In the carriage of a linear axis, a plain cylindrical ball nut, 28 mm in diameter, is pushed against a shoulder and has to be clamped there. Its free end face, a land from 21 to 27 mm, lies 8 mm inside the front face of its housing, and the bore in front of it is threaded M30 × 1 over those 8 mm. The 16 mm drive screw turns through the middle at up to 3,000 rpm and must not touch. Thrust on the nut reaches 7 kN in either direction and reverses at every stroke, so the joint may not open. Tightening is by a tube spanner slid along the screw. An M4 set screw with a brass tip, 1.9 mm across, comes through the housing 4 mm behind its front face and locks the ring by its thread. 1,000 pieces a year are wanted.

A reversing 7 kN may not open the joint, so the clamp must exceed it. At 45 N m an M30 thread gives about 45 / (0.2 × 0.030) = 7.5 kN.

The piece is a steel ring, M30 × 1 outside and 8 mm long, flush with the housing's face. It is turned from free-cutting 11SMnPb30 and blackened. Pressing face and thread come from one chucking, so the ring pushes squarely and does not tilt the nut.

The bore is 20 mm. That clears the turning screw by 2 mm all round and still covers nearly all of the nut's land. On about 210 mm² of contact the thrust is some 33 MPa.

Four slots, 4 wide and 2.5 deep, cross the outer face, so a tube spanner can reach them over the screw. They end 1.5 mm short of the set screw's middle, so its tip meets whole thread wherever the ring comes to rest. Chamfers of 0.7 mm start the fine thread cleanly.

The model, in FreeCAD:

```python
"""Nut ring. The face at z = 0 presses on the nut; the slotted one, at z = 8, lies flush with the housing's front face."""

import FreeCAD as App
import Part
from FreeCAD import Vector

THREAD_CHAMFER = 0.7
SPANNER_W, SPANNER_DEEP = 4, 2.5  # slots for a tube spanner, 45 N m
RING_D, RING_L, RING_BORE = 30, 8, 20


def turned(*outline):
    """A round piece about z from its half section, as (diameter, z)."""
    points = [Vector(d / 2, 0, z) for d, z in outline]
    face = Part.Face(Part.makePolygon(points + points[:1]))
    return face.revolve(Vector(0, 0, 0), Vector(0, 0, 1), 360)


def ring_outline(bore, outside, length, edge):
    """A plain ring on z = 0 with its four edges broken."""
    return [(bore + 2 * edge, 0), (outside - 2 * edge, 0), (outside, edge), (outside, length - edge), (outside - 2 * edge, length), (bore + 2 * edge, length), (bore, length - edge), (bore, edge)]


body = turned(*ring_outline(RING_BORE, RING_D, RING_L, THREAD_CHAMFER))
slot = Part.makeBox(2 * RING_D, SPANNER_W, SPANNER_DEEP, Vector(-RING_D, -SPANNER_W / 2, RING_L - SPANNER_DEEP))
ring = body
for angle in (0, 90):
    ring = ring.cut(slot.rotated(Vector(0, 0, 0), Vector(0, 0, 1), angle))

result = ring.removeSplitter()
Part.show(result)
```
